Each round sterilising basket needs a lifting handle that folds away. Basket and load weigh up to 11 kg.

The wall is 350 outside and 1 thick, with two opposite 4.6 mm holes. Heights are from the holes' axis. The rim is 25 to 30 up and has an inside radius of 169. The chamber round the basket has a radius of 200, and nothing may catch on it.

Folded to either side, the handle lies on ledges 2 below the axis. A second basket is stacked on top, and its feet come down to 8 above the axis. A gloved hand must get between the folded handle and the wall, so leave at least 30 mm there. It has to go on and come off without tools. It sees steam at 134 °C, and 3,000 are needed a year.

The handle is one bow of 4 mm wire, bent to shape. Folded, it lies 2 mm either side of the axis, under the upper basket's feet.

The bow has a radius of 168 mm and rises 138 from the holes. That leaves 34 mm for the hand when it is down. A tight knee beside each hole turns the wire upward and inward, so it passes inside the rim when raised.

Outside the wall the ends are straight. The pull of the load draws them inward, so each has a 1.2 mm cross-hole, 2 mm outside the wall, for a 1 mm stainless R-clip pushed in by hand. The pull is about 50 N, or some 32 MPa across the clip's two shear planes. Without its clip an end would slip out of its hole, so both must be in before the basket is lifted. The ends stand 7 mm out of the wall, well clear of the chamber.

As an arch pinned at both ends, the crown sees about 0.18 × 108 N × 170 mm = 3.3 N m. On 6.3 mm³ that is some 520 MPa. Soft stainless wire would bend for good, so it is hard-drawn 301.

Hooked ends would hold without clips, but a handle with them can't be fitted to the basket. To enter its hole from inside, a hook's tip must point straight out. The bow then points the same way only 18 mm beside it, and runs into the wall, which stands 30 mm above the hole. The wire is far too stiff to be sprung round that. Straight ends need only be squeezed in by 13 mm each, from a radius of 182 to the rim's 169, to go on or come off. That takes about 14 N by hand. At the crown, 14 N × 138 mm on 6.3 mm³ is some 310 MPa, less than under load, so the bow springs back.

The part in CadQuery (millimetres):

```python
"""Bail."""

from math import cos, radians, sin
import cadquery as cq

BASKET_R = 175
BASKET_T = 1
BAIL_D = 4
BAIL_R = 168
BAIL_BEND = 6
BAIL_ANGLE = 78
BAIL_END = 8
CLIP_HOLE = 1.2
CLIP_OUT = 2  # from the wall's outside to the R-clip
BAIL_PIVOT = BASKET_R - BASKET_T - (BAIL_R + BAIL_BEND) * sin(radians(BAIL_ANGLE))

wall_y = BASKET_R - BASKET_T
end_y = wall_y + BAIL_END
clip_y = BASKET_R + CLIP_OUT


def bail_path():
    """A bow between two pivots, whose straight ends stand out of the wall."""
    pivot_y = wall_y - BAIL_PIVOT
    knee_x = BAIL_BEND * (1 - cos(radians(BAIL_ANGLE)))
    knee_y = BAIL_R * sin(radians(BAIL_ANGLE))
    return (
        cq.Workplane("XY")
        .moveTo(0, -end_y)
        .lineTo(0, -pivot_y)
        .tangentArcPoint((knee_x, -knee_y), relative=False)
        .tangentArcPoint((knee_x, knee_y), relative=False)
        .tangentArcPoint((0, pivot_y), relative=False)
        .lineTo(0, end_y)
        .wire()
    )


path = bail_path()
d = BAIL_D

clip_holes = cq.Workplane("XY").pushPoints([(0, -clip_y), (0, clip_y)]).circle(CLIP_HOLE / 2).extrude(d, both=True)

result = cq.Workplane("XZ", origin=(0, -end_y, 0)).circle(d / 2).sweep(path).cut(clip_holes)
```
